Cover wanted for the place where a motor's leads leave its round housing; 20,000 a year. It holds down a rubber bush and guards leads that may carry 250 V. Heights are from the motor's axis, lengths from the bush's centre.

The housing is 86 mm in diameter from its rear face to a seam 2.6 mm in front of the centre, and 85.5 in front of that. The bush's pad is 15.4 wide and 12.6 long. It stands 50.5 high when free and seals when pressed down to about 49. Its neck, 11.8 mm in diameter, comes out through the top. Two M3 x 10 screws with 5.6 mm heads sit 26 mm apart, 3 mm behind the centre, and their threads begin at height 40. The motor's rear face is 8.6 mm behind the centre, and the cover must not pass it. Nothing rigid may stand higher than 60. It sees dust, spray and the odd knock.

The cover sits beside live leads, so it is an insulator that doesn't feed a flame: PA6-GF30 V0, injection moulded with a 2 mm top and end walls of about 1.5 to 2 mm.

Its underside is a saddle of 43 mm radius, so the screws pull it flat onto the 86 mm part of the housing. Its front 6 mm stands 0.25 mm clear of the 85.5 mm part; there the bush does the sealing. The top is at 51.2 and its inner face at 49.2, which presses the bush down by 1.3 mm. An 11.8 mm hole lets the neck through.

The screws seat at 46, which gives them 4 mm of thread. Their heads lie in 6.4 mm wells, below the top, where knocks from above don't reach them. The wells break out through the sloping sides, and there the heads stand up to 0.8 mm proud, so a knock from the side can reach them; steel heads bear the odd one. The 9.6 mm bosses round the screws leave 16.4 mm between them for the bush.

Outside it is 34.6 mm wide and 17.2 long, so its rear edge is level with the motor's. Sides and ends lean inward, and the shoulders are rounded 3.5 mm. Screw holes and wells have 1 degree of draft.

The part in build123d (millimetres):

```python
"""Outlet cover."""

import math
from build123d import *

BODY_D = 86
MOTOR_LENGTH = 92.2
SHELL_REAR = 81
CAST_FILLET = 1.2
CAP_LENGTH = MOTOR_LENGTH - SHELL_REAR
OUTLET_WIDTH, OUTLET_LENGTH, OUTLET_TOP, OUTLET_KNEE, OUTLET_TOP_WIDTH = 34.6, 17.2, 51.2, 43, 26
OUTLET_LEAN, OUTLET_SHOULDER, OUTLET_EDGE, OUTLET_WALL, MOULD_DRAFT = 4, 3.5, 1.5, 2, 1
OUTLET_DEPTH = MOTOR_LENGTH - OUTLET_LENGTH / 2
OUTLET_FOOT = math.sqrt((BODY_D / 2) ** 2 - (OUTLET_WIDTH / 2) ** 2)
PANEL_WIDTH, PANEL_TOP = 19.4, 45
OUTLET_SCREW_PITCH, OUTLET_SCREW_SEAT, OUTLET_COUNTERBORE, OUTLET_SCREW_HOLE, WELL_EDGE = 26, 46, 6.4, 3.4, 0.3
OUTLET_SCREW_DEPTH = SHELL_REAR + CAP_LENGTH / 2
OUTLET_BOSS = 9.6
BUSH_NECK = 11.8
ON_BASE = (Align.CENTER, Align.CENTER, Align.MIN)


def lean(height, angle):
    return height * math.tan(math.radians(angle))


def section(corners, rounded=(), radius=CAST_FILLET, plane=Plane.XZ):
    """A closed outline, by default of (x, z); the corners in `rounded` are filleted."""
    with BuildSketch(plane) as outline:
        Polygon(*corners, align=None)
        if rounded:
            fillet([v for v in outline.vertices() if any(math.dist((v.X, v.Y), c) < 1e-6 for c in rounded)], radius)
    return outline.sketch


def outlet_form(inset, end_lean, edge):
    """The outlet's hood before it is fitted to the body, or the room so far inside it."""
    foot, top = OUTLET_FOOT - 1, OUTLET_TOP - inset
    slope = math.atan2((OUTLET_WIDTH - OUTLET_TOP_WIDTH) / 2, OUTLET_TOP - OUTLET_KNEE)
    knee = OUTLET_WIDTH / 2 - inset - lean(OUTLET_KNEE - OUTLET_FOOT, MOULD_DRAFT)
    half = [(OUTLET_WIDTH / 2 - inset + lean(1, MOULD_DRAFT), foot), (knee, OUTLET_KNEE - inset * math.tan(slope / 2)),
            (OUTLET_TOP_WIDTH / 2 - inset * math.tan(math.pi / 4 - slope / 2), top)]
    front = [*half, *[(-x, z) for x, z in reversed(half)]]
    end = [(OUTLET_LENGTH / 2 - inset - lean(z - OUTLET_FOOT, end_lean), z) for z in (foot, top + 1)]
    with BuildPart() as form:
        extrude(section(front, front[1:-1], OUTLET_SHOULDER - inset), amount=OUTLET_LENGTH, both=True)
        extrude(section([*end, *[(-y, z) for y, z in reversed(end)]], plane=Plane.YZ), amount=OUTLET_WIDTH, both=True, mode=Mode.INTERSECT)
        ends = [face for face in form.faces() if abs(face.normal_at().Y) > 0.9]
        fillet([rim for face in ends for rim in face.edges() if rim.center().Z > foot + 0.1], edge)
    return form.part


OUTLET_SCREW_PLACES = [(side * OUTLET_SCREW_PITCH / 2, OUTLET_SCREW_DEPTH - OUTLET_DEPTH) for side in (-1, 1)]


def outlet_hollow():
    """The room under the hood, less two screw bosses with their holes"""
    with BuildPart() as hollow:
        add(outlet_form(OUTLET_WALL, MOULD_DRAFT, OUTLET_WALL / 5))
        with BuildSketch(Plane.XY.offset(OUTLET_TOP)):
            with Locations(*OUTLET_SCREW_PLACES):
                Circle(OUTLET_BOSS / 2)
        extrude(amount=OUTLET_FOOT - 1 - OUTLET_TOP, taper=MOULD_DRAFT, mode=Mode.SUBTRACT)
        with BuildSketch(Plane.XY.offset(OUTLET_FOOT)):
            with Locations(*OUTLET_SCREW_PLACES):
                Circle(OUTLET_SCREW_HOLE / 2 + lean(OUTLET_SCREW_SEAT - OUTLET_FOOT, MOULD_DRAFT))
        extrude(amount=OUTLET_SCREW_SEAT - OUTLET_FOOT, taper=MOULD_DRAFT)
        with Locations((0, 0, OUTLET_TOP - OUTLET_WALL)):
            Cylinder(BUSH_NECK / 2, OUTLET_WALL, align=ON_BASE)
    return hollow.part


with BuildPart() as cover:
    add(outlet_form(0, OUTLET_LEAN, OUTLET_EDGE))
    add(outlet_hollow(), mode=Mode.SUBTRACT)
    # Saddle
    Cylinder(BODY_D / 2, 2 * OUTLET_LENGTH, rotation=(90, 0, 0), mode=Mode.SUBTRACT)
    # Upright panel in the front face
    face = lean(PANEL_TOP - OUTLET_FOOT, OUTLET_LEAN) - OUTLET_LENGTH / 2
    panel = [(face + lean(z - PANEL_TOP, MOULD_DRAFT / 2), z) for z in (OUTLET_FOOT, OUTLET_TOP)]
    extrude(section([*panel, (-OUTLET_LENGTH, OUTLET_TOP), (-OUTLET_LENGTH, OUTLET_FOOT)], plane=Plane.YZ),
            amount=PANEL_WIDTH / 2, both=True, mode=Mode.SUBTRACT)
    # Screw wells
    with BuildSketch(Plane.XY.offset(OUTLET_TOP)):
        with Locations(*OUTLET_SCREW_PLACES):
            Circle(OUTLET_COUNTERBORE / 2)
    extrude(amount=OUTLET_SCREW_SEAT - OUTLET_TOP, taper=MOULD_DRAFT, mode=Mode.SUBTRACT)
    wells = cover.faces().filter_by(GeomType.CONE).filter_by_position(Axis.Z, OUTLET_SCREW_SEAT, OUTLET_TOP)
    fillet([edge for well in wells for edge in well.edges() if edge.center().Z > OUTLET_SCREW_SEAT + 0.1], WELL_EDGE)

result = cover.part
```
